The middle toe of a dinosaur figure is soft foam with a hard claw at its end. It can't hold itself out, so it needs a support inside.

- Datum: the floor point below the middle of the foot. All sizes lie in the toe's own upright plane.
- The support stands on a steel foot plate whose top is 88 mm up and whose front edge is 55 mm ahead.
- The toe's centre line starts 190 mm above the datum and drops 7° going forward. The toe ends 380 mm along it.
- The claw accepts a support up to 18 mm past the toe's end.
- Inside the foot, the space ends 194 mm up. Below 132 mm it ends 52 mm ahead.
- Toe and claw count as 5 N at the tip, which may sink 2 mm at most.
- Damp foam surrounds it.
- 60 a year.

One bent rod does the whole job: up from the plate, round a corner, and along the toe's centre line into the claw. A welded corner would need a jig and a second part.

Sag sets the diameter. The forward leg reaches 347 mm from the upright, which is 96 mm tall to the corner. At 10 mm diameter, 5 N at the tip sinks it 0.7 mm by its own bending and 0.6 mm by the upright's, so 1.3 mm in all. A rod of 8 mm would sink about 3 mm.

The upright stands 45 mm ahead of the datum. Its front is then at 50 mm, inside the 52 mm limit and still on the plate. The bend turns 97° on a 15 mm radius and tops out below 188 mm. The rod runs 15 mm past the toe.

S235 bends cold and welds to the plate. Paint follows. It isn't a step: about 66 N at the tip bends it for good.

The model, in build123d:

```python
"""Toe rod A, drawn lying flat: the origin is the datum on the floor, y is height, and the toe points along -x."""

import math
from collections import namedtuple
from itertools import pairwise
from build123d import *

Tube = namedtuple("Tube", "wide high wall")
BASE_TUBE = Tube(40, 80, 3)
SOLE_PLATE = 8
SOLE = BASE_TUBE.high
TOES = [(8, 7, 380, 190), (32, 11, 322, 176), (-26, 15, 272, 176)]  # turned out, drooping, length, height of the root
TOE_ROD = 10
TOE_BEND = 15
TOE_STAND, TOE_REACH = 45, 15  # from the middle of the foot plate to where a rod stands on it; how far it runs past its toe


def heading(a, b):
    return math.degrees(math.atan2(b[1] - a[1], b[0] - a[0]))


UP = (0, 0, 1)
Rod = namedtuple("Rod", "d start heading moves wall", defaults=(0,))


def rod_through(d, corners, bend, wall=0):
    angles = [heading(a, b) for a, b in pairwise(corners)]
    turns = [0, *((b - a + 180) % 360 - 180 for a, b in pairwise(angles)), 0]
    moves = []
    for (a, b), ends in zip(pairwise(corners), pairwise(turns)):
        moves += [math.dist(a, b) - sum(bend * math.tan(math.radians(abs(turn) / 2)) for turn in ends), (ends[1], bend)]
    return Rod(d, corners[0], angles[0], moves[:-1], wall)


def toe_rod(toe):
    """From the foot plate up to a toe's axis, and along that into the claw."""
    _, droop, length, z = toe
    slope, reach = math.radians(droop), length + TOE_REACH
    return rod_through(TOE_ROD, [(-TOE_STAND, SOLE + SOLE_PLATE), (-TOE_STAND, z - TOE_STAND * math.tan(slope)),
                                 (-reach * math.cos(slope), z - reach * math.sin(slope))], TOE_BEND)


TOE_RODS = [toe_rod(toe) for toe in TOES]
rod = TOE_RODS[0]

here, ahead = Vector(rod.start), Vector(1, 0).rotate(Axis.Z, rod.heading)
with BuildPart() as part:
    with BuildSketch(Plane(here, x_dir=UP, z_dir=ahead)):
        Circle(rod.d / 2)
        if rod.wall:
            Circle(rod.d / 2 - rod.wall, mode=Mode.SUBTRACT)
    with BuildLine() as path:
        for move in rod.moves:
            leg = JernArc(here, ahead, move[1], move[0]) if isinstance(move, tuple) else Line(here, here + ahead * move)
            here, ahead = leg @ 1, leg % 1
    sweep(path=path.wire())

result = part.part
```
